The body joins a small hand-tightened drill chuck to its spindle adapter and carries the other parts; 3,000 are needed a year. Measured rearward from the front face, where the lead screw's head stops, it meets an M7 x 1 left-hand screw, threaded from 2 to 13.5 mm and travelling 4.5 mm forward; a jaw guide of 11 mm bore that bears on it at 7.5 mm; 18 balls of 2.5 mm on a 14.55 mm circle at 11.25 mm, inside a 17.1 mm bore; a shell that turns on it with a 12 mm bore from 12.5 to 20.35 mm; a collar of 11.5 mm bore from 20.5 to 25.5 mm, held by an M3 cone point at 23 mm; and a male JT0 taper entering at 26 mm (6.35 mm there, 5.80 mm 11.11 mm deeper). The screw pushes back and the balls forward with up to 5.7 kN, and 30 A passes from taper to screw.

Taper, journal and ball race must be hard and true to each other, while the nut must not chip. I turn the body from 16MnCr5, case-harden it with the nut stopped off, and grind taper, journal and race in one holding. It stays bare for the current.

The nut is 9 mm long. With the screw fully back seven turns engage, about 75 mm², and bear 75 MPa. Behind it a 7.4 mm chamber runs to 14.5 mm, which clears the screw's tail by 1 mm and gives tap and wheel their run-out.

A 10 mm boss enters the guide. The flange behind it is 16.6 mm across and 2.5 mm thick; at the 12 mm journal it shears at 5,700 / (π × 12 × 2.5) = 60 MPa. The race is a 1.3 mm corner radius, close round the 1.25 mm ball radius to spread the load. The collar's seat steps down to 11.46 mm, with a 90 degree dimple for the cone point that leaves 1.4 mm of wall to the taper.

The model, in build123d:

```python
"""Body."""

from build123d import *

STROKE = 4.5  # 3.8 for the range, the rest for squeeze and for lost motion in opening
FIT = 0.04
JOURNAL_FIT = 0.02
EDGE, FINE_EDGE = 0.3, 0.15  # chamfers
RELIEF_DEPTH = 0.2
JAW_OUT = 3
BLADE_L = 10.5
COLLAR_BORE = 11.5
COLLAR_H = 5
LENGTH, PROUD = 44, 0.5
TAPER_D, TAPER_SMALL, TAPER_L = 6.35, 5.8, 11.11  # Jacobs taper JT0
TAPER_DEPTH, JOURNAL_D, SEAT_RELIEF_W = 11.5, 12, 1
FLANGE_D, FLANGE_H, BOSS_D, BOSS_H, ROOT_R = 16.6, 2.5, 10, 7.5, 0.6
NUT_L, CHAMBER_D = 9, 7.4  # tap, screw and the taper's wheel run out into the chamber behind the nut
DIMPLE_D = 2.4  # 90 degree seat of the set screw's point
RACE_R = 1.3
SCREW_D = 7
HEAD_H = 6
JAW_Z = STROKE - JAW_OUT
SCREW_Z = JAW_Z + BLADE_L
BODY_Z = SCREW_Z + HEAD_H
COLLAR_Z = LENGTH - PROUD - COLLAR_H
SET_Z = COLLAR_Z + COLLAR_H / 2
BODY_H, RACE_H, STEP_H = LENGTH - BODY_Z, BOSS_H + FLANGE_H, COLLAR_Z - BODY_Z
SHAFT_D = JOURNAL_D - JOURNAL_FIT
SEAT_D = COLLAR_BORE - FIT
DIMPLE_R = (SEAT_D - DIMPLE_D) / 2  # at its apex


def taper_r(depth):
    return (TAPER_D - (TAPER_D - TAPER_SMALL) * depth / TAPER_L) / 2


def rim(part, d, z):
    """The round edge of that diameter at that height."""
    return [e for e in part.edges().filter_by(GeomType.CIRCLE) if abs(e.radius - d / 2) + abs(e.arc_center.Z - z) < 0.01]


taper_end, seat_z = BODY_H - TAPER_DEPTH, STEP_H + SEAT_RELIEF_W
with BuildPart() as body:
    with BuildSketch(Plane.XZ):
        Polygon((SCREW_D / 2, 0), (BOSS_D / 2, 0), (BOSS_D / 2, BOSS_H), (FLANGE_D / 2, BOSS_H), (FLANGE_D / 2, RACE_H),
                (SHAFT_D / 2, RACE_H), (SHAFT_D / 2, STEP_H), (SEAT_D / 2 - RELIEF_DEPTH, STEP_H), (SEAT_D / 2 - RELIEF_DEPTH, seat_z),
                (SEAT_D / 2, seat_z), (SEAT_D / 2, BODY_H), (taper_r(0), BODY_H), (taper_r(TAPER_DEPTH), taper_end),
                (CHAMBER_D / 2, taper_end), (CHAMBER_D / 2, NUT_L), (SCREW_D / 2, NUT_L), align=None)
    revolve(axis=Axis.Z)
    chamfer(rim(body, BOSS_D, 0) + rim(body, FLANGE_D, BOSS_H) + rim(body, FLANGE_D, RACE_H), EDGE)
    chamfer(rim(body, SEAT_D, BODY_H) + rim(body, TAPER_D, BODY_H), FINE_EDGE)
    fillet(rim(body, SHAFT_D, RACE_H), RACE_R)  # ball race
    fillet(rim(body, BOSS_D, BOSS_H), ROOT_R)
    with Locations(Plane.YZ.offset(DIMPLE_R)), Locations((0, SET_Z - BODY_Z)):  # seat of the set screw
        Cone(0, DIMPLE_D, DIMPLE_D, align=(Align.CENTER, Align.CENTER, Align.MIN), mode=Mode.SUBTRACT)

result = body.part
```
